We need the upper plate of a quadcopter's body frame. It ties together eight arm clamps, two on each of four arms. The arms lie on the diagonals, and their clamps stand 90 and 143 mm from the body's centre. Each clamp offers two M3 threads, 16 mm to either side of the arm's axis.

Two neighbouring rotors at full thrust, 150 N each and 460 mm off the centre line, bend the frame. Its two plates lie 56 mm apart and take this as push and pull.

A circuit board below, 116 mm wide and 124 mm long with 34 mm chamfered corners, must lift out through the middle. A satellite receiver, 50 mm across, is taped on top, 94 mm ahead of the centre. The cover's wall stands 155 mm out along the diagonals.

Outdoor use, little weight to spare, 1,000 a year.

The bending gives 2 × 150 × 0.46 / 0.056 = 2.5 kN in the plane of the plate. I use 2.5 mm 7075-T6, laser cut, since a flat outline at this volume doesn't deserve a tool, then anodised.

The middle is an octagonal opening 128 mm across flats, which clears the board by 2 mm at its long ends. That leaves two side bands 28 mm wide, the weakest section: 2.5 kN over 2 × 28 × 2.5 mm² is 18 MPa. Bending round the opening comes on top, and there is ample strength for it.

Four tongues reach 149 mm out to cover the clamps. Sixteen 3.4 mm holes take the M3 screws. Windows of 32 x 26 mm between each pair of clamps, and one of 56 x 26 mm at the rear, save weight. The front stays whole, because the receiver needs its 60 mm of land. Corners have 5 mm radii or more.

CAD program (CadQuery, mm):

```python
"""Top plate."""

import math

import cadquery as cq

ARM_ANGLES = (45, 135, 225, 315)
CLEAR = {3: 3.4, 4: 4.5}
PLATE_T = 2.5
ARM_WINDOW = (32, 26)
END_WINDOW = (56, 26)
END_WINDOW_Y = 94
TOP_OPENING_R, TOP_REACH, TOP_HALF, TOP_WAIST = 64, 149, 30, (92, 124)
CLAMP_RS = (90, 143)
TOP_SCREW_Y = 16


def turned(point, degrees):
    x, y = point
    c, s = math.cos(math.radians(degrees)), math.sin(math.radians(degrees))
    return (x * c - y * s, x * s + y * c)


TOP_HOLES = [turned((r, s * TOP_SCREW_Y), a) for a in ARM_ANGLES for r in CLAMP_RS for s in (-1, 1)]

wx, wy = TOP_WAIST
corners = []
for a, waist in zip(ARM_ANGLES, (wy, wx, wy, wx)):
    corners += [turned((TOP_REACH, -TOP_HALF), a), turned((TOP_REACH, TOP_HALF), a), turned((waist, -40), a + 45), turned((waist, 40), a + 45)]

outline = cq.Sketch().polygon(corners + corners[:1]).vertices().fillet(5).reset()

opening_corner = (TOP_OPENING_R / math.cos(math.radians(22.5)), 0)
opening = (
    cq.Workplane("XY")
    .polyline([turned(opening_corner, 22.5 + 45 * i) for i in range(8)])
    .close()
    .extrude(PLATE_T)
    .edges("|Z")
    .fillet(5)
)
arm_windows = (
    cq.Workplane("XY")
    .polarArray(sum(CLAMP_RS) / 2, ARM_ANGLES[0], 360, 4)
    .rect(*ARM_WINDOW)
    .extrude(PLATE_T)
    .edges("|Z")
    .fillet(6)
)
end_window = (
    cq.Workplane("XY")
    .center(0, END_WINDOW_Y)
    .rect(*END_WINDOW)
    .extrude(PLATE_T)
    .edges("|Z")
    .fillet(6)
)

plate = (
    cq.Workplane("XY")
    .placeSketch(outline)
    .extrude(PLATE_T)
    .cut(opening)
    .cut(arm_windows)
    .cut(end_window)
    .faces(">Z")
    .workplane(origin=(0, 0, 0))
    .pushPoints(TOP_HOLES)
    .hole(CLEAR[3])
)

result = plate
```
